Needed: 1,500 a year of the lower tie between the two side walls of a wafer cassette that stands on a machine's lift. Origin on the centre line at mid-depth, y to the rear, in mm; the walls end at y 109.5.

- Wall grooves: 5.06 wide, 4.8 deep, bottoms 206.4 apart. The tie sets this distance.
- M2.5 screws enter from both sides at y 25.5, 55.5 and 104, reaching 7.3 past the groove bottoms.
- Blocks on the lift rise through the tie's level. They fill everything forward of y 14.5; one 60 wide on the centre line extends back to y 54.5; two of 36 x 16 stand at x ±71, y 72.5.
- Two upright steel rods, 5 in diameter, are held here at x ±26, y 106 by press-fit spigots 3.025 in diameter and 3 long. Each is pushed rearwards with up to 14 N at this end.
- It is washed in water and isopropanol.

The lift's blocks decide the outline. The plate covers only the rear 91 mm, from y 18.5. A front cut-out 70 mm wide and 38 mm deep clears the middle block by 5 mm a side and 2 mm at its end. Two windows of 42 x 21 mm clear the outer blocks by more than 2 mm, also at their round corners.

It is milled from 4.76 mm 6061-T6 plate, which enters the grooves with 0.3 mm of play, and anodised. Its 206.4 mm width sets the distance between the walls.

The edge holes are drilled 10.5 mm deep, which would end 0.7 mm from a window if they lay beside it. The given screw places fall in front of and behind the windows, so the metal there stays whole. The thread is 8.5 mm long for 7.3 mm of screw.

The rods' seats are reamed to 3.00 mm, a press fit of 0.025 mm. A countersunk mouth of 3.6 mm guides the spigots in.

CAD program (CadQuery, mm):

```python
"""Bottom plate."""

import cadquery as cq

DEPTH = 219
REAR = DEPTH / 2
SLOT_SPAN = 213.8  # frame slots for film frame 150: bottoms 1 to 2.5 wider than its flats
WALL_T, WEB_T = 12.7, 4.2  # a wall at head and foot, and behind the slots
WIDTH = SLOT_SPAN + 2 * WEB_T
PLATE_T, GROOVE_DEPTH = 4.76, 4.8  # 3/16 inch plate
SEAT_X = WALL_T - GROOVE_DEPTH
PLATE_W = WIDTH - 2 * SEAT_X
CORNER_R = 3.5
BOTTOM_FRONT = REAR - 91
BOTTOM_NOTCH_W = 70
BOTTOM_NOTCH_L = 38
WINDOW_END_X, WINDOW_Y, WINDOW_L = 92, 72.5, 21
WINDOW_W = 42
WINDOW_X = WINDOW_END_X - WINDOW_W / 2
STOP_X, STOP_Y = 26, REAR - 3.5
STOPS = [(-STOP_X, STOP_Y), (STOP_X, STOP_Y)]
STOP_SEAT_D, STOP_SEAT_MOUTH = 3, 3.6  # reamed, in the bottom plate
WALL_SCREW_D = 2.5
WALL_SCREW_PITCH = 0.45
BOTTOM_SCREW_Y = [25.5, 55.5, 104]
EDGE_THREAD_L, EDGE_DRILL_L = 8.5, 10.5


def edge_holes(places):
    """Blind tapped holes in both side edges of a cross plate."""
    points = [(y, 0) for y in places]
    return (
        cq.Workplane("YZ", origin=(PLATE_W / 2, 0, 0))
        .pushPoints(points)
        .circle(WALL_SCREW_D / 2)
        .extrude(-EDGE_THREAD_L)
        .pushPoints(points)
        .circle((WALL_SCREW_D - WALL_SCREW_PITCH) / 2)
        .extrude(-EDGE_DRILL_L)
        .mirror("YZ", union=True)
    )


def bottom_blank():
    notch = (
        cq.Workplane("XY")
        .box(BOTTOM_NOTCH_W, 2 * BOTTOM_NOTCH_L, PLATE_T)
        .edges("|Z")
        .fillet(CORNER_R)
        .translate((0, BOTTOM_FRONT, 0))
    )
    windows = (
        cq.Workplane("XY")
        .pushPoints([(-WINDOW_X, WINDOW_Y), (WINDOW_X, WINDOW_Y)])
        .box(WINDOW_W, WINDOW_L, PLATE_T)
        .edges("|Z")
        .fillet(CORNER_R)
    )
    return (
        cq.Workplane("XY", origin=(0, BOTTOM_FRONT, 0))
        .box(PLATE_W, REAR - BOTTOM_FRONT, PLATE_T, centered=(True, False, True))
        .cut(notch)
        .cut(windows)
    )


plate = (
    bottom_blank()
    .faces(">Z")
    .workplane(origin=(0, 0, 0))
    .pushPoints(STOPS)
    .cskHole(STOP_SEAT_D, STOP_SEAT_MOUTH, 90)
    .cut(edge_holes(BOTTOM_SCREW_Y))
)

result = plate
```
